Part wanted: a clamp for the outer ring of a motor's front bearing, 4,000 a year.

The bearing is 47 mm outside and stands 2.7 mm out of its aluminium hub. Take the hub's end face as datum. Three M4 screws come through the hub from the far side, on a 58 mm circle at 30°, 150° and 270°. Their tips end 10 mm beyond the datum. At assembly the casting slides blind over bearing and clamp, so the clamp must already sit on the bearing and must arrive in line with its screws. For this the casting has two ribs at 270°, 8.2 mm apart at their root, from radius 36.5 mm outward; its wall follows at 40.4 mm.

Only the outer ring may be touched: the inner ring turns and is 28.6 mm across. The load is 130 N along the shaft, away from the hub. Beyond the datum 20 mm is free.

The screws arrive from the far side and nobody can hold a nut, so the clamp carries the threads itself. Mild steel 8 mm thick gives M4 two diameters of thread, in a plain plate that is laser-cut and then bored and tapped. Zinc plating protects it.

A recess 2.5 mm deep and 46.98 mm across is pressed on the bearing's outer ring by 0.02 mm. The clamp then stays put while the casting slides over. The ring stands out 2.7 mm, so a 0.2 mm gap remains at the hub and the screws press on the bearing alone.

The bore is 40 mm, well clear of the inner ring. The outside is 68 mm, which leaves at least 3 mm of steel beyond each thread.

A tab 8 mm wide reaches down to 39.5 mm radius and runs between the ribs, so the threads meet their screws. The 130 N load is only 43 N a screw.

The model, in build123d:

```python
"""Bearing retainer. z = 0 is its face toward the hub, 0.2 mm beyond the hub's end face; z points away from the hub."""

import math
from build123d import *

LEAD_IN = 0.5
HUB_CIRCLE = 58
HUB_SCREW_TURN = 30
FRONT_BEARING = (20, 47, 14, 28.6)
RING_RELIEF_D = 40
RETAINER_D = 68
RETAINER_T = 8
RETAINER_SEAT, RETAINER_PRESS = 2.5, 0.02  # its recess grips the bearing's outer ring
TAB_W = 8
TAB_R = 39.5
UP = (Align.CENTER, Align.CENTER, Align.MIN)


def polar(radius, degrees):
    return radius * math.cos(math.radians(degrees)), radius * math.sin(math.radians(degrees))


def circle_of(diameter, count, first):
    return [polar(diameter / 2, first + 360 * k / count) for k in range(count)]


HUB_HOLES = circle_of(HUB_CIRCLE, 3, HUB_SCREW_TURN)


def section(points, plane=Plane.XZ):
    """A closed outline; a third number rounds that corner."""
    with BuildSketch() as sketch:
        with BuildLine():
            Polyline([p[:2] for p in points], close=True)
        make_face()
        for x, y, radius in (p for p in points if len(p) == 3):
            fillet(sketch.vertices().sort_by_distance((x, y, 0))[0], radius)
    face = sketch.face()
    return plane * (face if face.normal_at().Z > 0 else -face)


RETAINER_SEAT_R = (FRONT_BEARING[1] - RETAINER_PRESS) / 2
RETAINER_RECESS = [(RETAINER_SEAT_R + LEAD_IN, 0), (RETAINER_SEAT_R, LEAD_IN), (RETAINER_SEAT_R, RETAINER_SEAT)]


def retainer_sketch():
    with BuildSketch() as sketch:
        Circle(RETAINER_D / 2)
        Rectangle(TAB_W, TAB_R, align=(Align.CENTER, Align.MAX))
        fillet([v for v in sketch.vertices() if v.Y < -HUB_CIRCLE / 2], 1.5)
        Circle(RING_RELIEF_D / 2, mode=Mode.SUBTRACT)
    return sketch.sketch


with BuildPart() as retainer:
    extrude(retainer_sketch(), RETAINER_T)
    revolve(section([(0, 0), *RETAINER_RECESS, (0, RETAINER_SEAT)]), mode=Mode.SUBTRACT)
    with Locations(HUB_HOLES):
        Cylinder(4 / 2, RETAINER_T, align=UP, mode=Mode.SUBTRACT)

result = retainer.part
```
